Please design the part that keeps the top of a bottle jack centred under the beam of a workshop press. The jack's screw ends in a round saddle that pushes against the flat underside of the beam's thrust plate. Take that underside and the jack's axis as datum.

The saddle is 44 mm across, bevelled to 38 over its top 1.5 mm. It must turn freely while it is located. Below it is a knurled collar, 46 mm across, that starts 11 mm under the plate and must stay within reach of the fingers.

The 196 kN thrust goes straight from saddle to plate. Your part sees only the side push from pumping, about 780 N (200 N m from the handle over 255 mm). The saddle can come up about 4 mm off centre and must find its own way in. Damp rooms; 3,000 a year.

A plain ring round the saddle locates it in every direction and lets it turn. The bore is 45 mm, which leaves 0.5 mm a side round the 44 mm saddle. The ring is 10 mm high, so it ends 1 mm above the knurled collar and the fingers can still reach the knurl.

The mouth opens to 53 mm and narrows to the bore over 2.5 mm. The saddle's bevelled face is 38 mm across, so it still enters when it is up to 7.5 mm off centre, against the 4 mm expected.

The outside is 55 mm, which leaves a 1 mm land round the mouth. The side push is light for it: 780 N over the 44 x 6 mm where saddle and bore touch is 3 MPa. Mild steel S235 is therefore enough, and it welds readily to the thrust plate. 

It is faced, chamfered and parted from tube, and powder-coated with the beam.

CAD program (CadQuery, mm):

```python
"""Locating ring. Its mouth faces down on z = 0; its upper end, at z = 10, lies against the underside of the thrust plate."""

import cadquery as cq

RING_D, RING_BORE, RING_H = 55, 45, 10
RING_MOUTH_D, RING_MOUTH_H = 53, 2.5  # leads the saddle in

bore, outer = RING_BORE / 2, RING_D / 2
result = (
    cq.Workplane("XZ")
    .polyline([(RING_MOUTH_D / 2, 0), (outer, 0), (outer, RING_H), (bore, RING_H), (bore, RING_MOUTH_H)])
    .close()
    .revolve(360, (0, 0, 0), (0, 1, 0))
)
```
